The welded chamber of an incubator is 550 mm wide and high inside and 454 mm deep. One part is to serve as its floor and, turned over, as its ceiling.
- The side walls are 0.91 mm stainless sheet, 550 mm apart inside. Their edges end 40 mm short of the floor's and the ceiling's inner faces, and are welded to this part there.
- The front flange and the rear wall are cut to this part's section and welded to its ends.
- On the floor lies a drip pan with a flat base 473 mm wide. It may hold 2.8 litres.
- In the ceiling, four 6 mm pins are welded to upright faces at the sides, centred 36.7 mm from the ceiling's inner face.
- Spilled media must wipe off with 70% ethanol, with no crevice along the sides.
- Up to 120 °C.
- 1200 a year, two per chamber.

Spills collect where floor and wall meet, so that is the wrong place for a weld. This part turns up at both sides and meets the walls 40 mm higher, where the seam is easy to reach and stays out of any puddle.

The corners are rolled to a 35 mm inside radius, which a cloth follows easily. That leaves 550 − 70 = 480 mm of flat floor, 3 mm more at each side than the drip pan's base needs. Above the radius 5 mm of upright sheet remains. It gives the wall a straight edge to butt against and, in the ceiling, puts the middle of the pins on a flat face.

The material is stainless 304, 0.91 mm thick like the walls, so both edges of the weld heat alike. The blank is a plain laser-cut rectangle. It has no holes or handed features, so the same piece serves above and below. It is passivated with the welded chamber.

CAD program (build123d, mm):

```python
"""Chamber floor. Floor and ceiling alike, with the chamber's round corners."""

from itertools import pairwise
from math import acos, tan
from build123d import *

THIN = 0.91
SHEET = 1.21
DOOR_D = 56
DOOR_GAP = 10
FRONT = DOOR_D + DOOR_GAP
CHAMBER = 550
CHAMBER_R = 35
GASKET_FOOT = 1.5
MOUTH = FRONT + SHEET + GASKET_FOOT
WALL_Y = MOUTH + SHEET
REAR_Y = 524
WALL_L, WALL_X, WALL_H = REAR_Y - WALL_Y, CHAMBER / 2, CHAMBER - 2 * CHAMBER_R - 10


def folded(points, t, r=None):
    """The section of a sheet that lies to the left of a line of points; r is the inside radius of its bends."""
    points, left = [Vector(p) for p in points], Vector(0, 0, 1).cross
    ways = [(b - a).normalized() for a, b in pairwise(points)]
    with BuildSketch() as section:
        with BuildLine():
            for skin in (0, t):
                start = points[0] + left(ways[0]) * skin
                for corner, (a, b) in zip(points[1:], pairwise(ways)):
                    setback = ((r or t) + t * (a.cross(b).Z > 0)) * tan(acos(a.dot(b)) / 2)
                    leg = Line(start, corner - a * setback + left(a) * skin)
                    start = corner + b * setback + left(b) * skin
                    TangentArc(leg @ 1, start, tangent=a)
                Line(start, points[-1] + left(ways[-1]) * skin)
            for end in (0, -1):
                Line(points[end], points[end] + left(ways[end]) * t)
        make_face()
    return section.sketch


def channel(points, length, t, r=None):
    """A folded sheet along x; points are (y, z)."""
    with BuildPart() as part:
        with BuildSketch(Plane.YZ):
            add(folded(points, t, r))
        extrude(amount=length / 2, both=True)
    return part.part


x, rise = WALL_X + THIN, (CHAMBER - WALL_H) / 2
with BuildPart() as floor:
    add(channel([(-x, rise), (-x, -THIN), (x, -THIN), (x, rise)], WALL_L, THIN, CHAMBER_R), rotation=(0, 0, 90))

result = floor.part
```
